Design the adapter that fixes a NEMA 23 motor to a linear module's cast housing and keeps it in line with the screw. All positions are from the screw axis: the motor has a 38.1 mm pilot 1.6 mm high and M4 screws on a 47.14 mm square, while the housing offers a 32 mm bore and M4 threads at 45 degrees on a 40 mm circle. The motor's face must lie 10 mm from the housing's, a 26 mm coupling turns through the middle, the torque is up to 1.4 N m, the motor weighs 1.5 kg with its centre 40 mm beyond its face, and 3,000 are wanted a year for indoor machines.

Two concentric registers and two screw patterns are all this piece has to provide, so it is milled from 6061-T6 flat bar and anodised. Another motor size then needs only another milling program.

The outline is 58 mm square, about that of the motor. A 31.97 mm spigot, 2.5 mm long, centres it in the housing, and a 38.15 mm recess, 2 mm deep, takes the pilot. The 28 mm bore leaves 1 mm around the coupling.

The 40 mm screw circle runs close to the pilot's edge, so the housing screws' heads would foul the motor if they stood high. Their counterbores are 6 mm deep: a 4 mm M4 head then lies level with the recess floor, with 4 mm of plate beneath it. At 1.4 N m the four screws share 1,400 / 20 = 70 N around that circle, which their clamping friction carries easily. The motor's M4 threads run through the plate.

CAD program (build123d, mm):

```python
"""Motor plate."""

from math import cos, radians, sin
from build123d import *

CLEAR = {2.5: 2.9, 3: 3.4, 4: 4.5, 5: 5.5}
EDGE = 0.4
AXIS_H = 23  # the screw's axis, in the middle of the motor plate
FLANGE_PCD = 40
MOTOR_PLATE_W, MOTOR_PLATE_T, MOTOR_PLATE_R = 58, 10, 3
PILOT_D, PILOT_H, MOTOR_HOLES = 38.15, 2, 47.14  # the bore takes a pilot at its upper limit
SPIGOT_D, SPIGOT_H, COUPLING_ROOM_D = 31.97, 2.5, 28
FLANGE_BORE_D, FLANGE_BORE_H = 7.5, 6
SIDES = (1, -1)
FLANGE_SCREWS = [(FLANGE_PCD / 2 * cos(radians(a)), AXIS_H + FLANGE_PCD / 2 * sin(radians(a))) for a in range(45, 360, 90)]
MOTOR_SCREWS = [(a * MOTOR_HOLES / 2, AXIS_H + b * MOTOR_HOLES / 2) for a in SIDES for b in SIDES]


def facing(point, way):
    """A place on a face; its z axis is the face's outward normal."""
    return Location(Plane(origin=point, z_dir=way))


def on_end(x, way, points):
    """Places (y, z) on a face that looks along +x or -x."""
    return [facing((x, y, z), (way, 0, 0)) for y, z in points]


with BuildPart() as plate:
    with BuildSketch(Plane.YZ), Locations((0, AXIS_H)):
        RectangleRounded(MOTOR_PLATE_W, MOTOR_PLATE_W, MOTOR_PLATE_R)
    extrude(amount=MOTOR_PLATE_T)
    with BuildSketch(Plane.YZ), Locations((0, AXIS_H)):
        Circle(SPIGOT_D / 2)
    extrude(amount=-SPIGOT_H)
    with Locations(*on_end(MOTOR_PLATE_T, 1, [(0, AXIS_H)])):
        Hole(PILOT_D / 2, PILOT_H)
    spigot_end, back, *_, front = plate.faces().filter_by(Axis.X).sort_by(Axis.X)
    chamfer(spigot_end.edges() + back.outer_wire().edges() + front.edges(), EDGE)
    with Locations(*on_end(MOTOR_PLATE_T, 1, [(0, AXIS_H)])):
        Hole(COUPLING_ROOM_D / 2)
    with Locations(*on_end(MOTOR_PLATE_T, 1, FLANGE_SCREWS)):
        CounterBoreHole(CLEAR[4] / 2, FLANGE_BORE_D / 2, FLANGE_BORE_H)
    with Locations(*on_end(MOTOR_PLATE_T, 1, MOTOR_SCREWS)):
        Hole(4 / 2)

result = plate.part
```
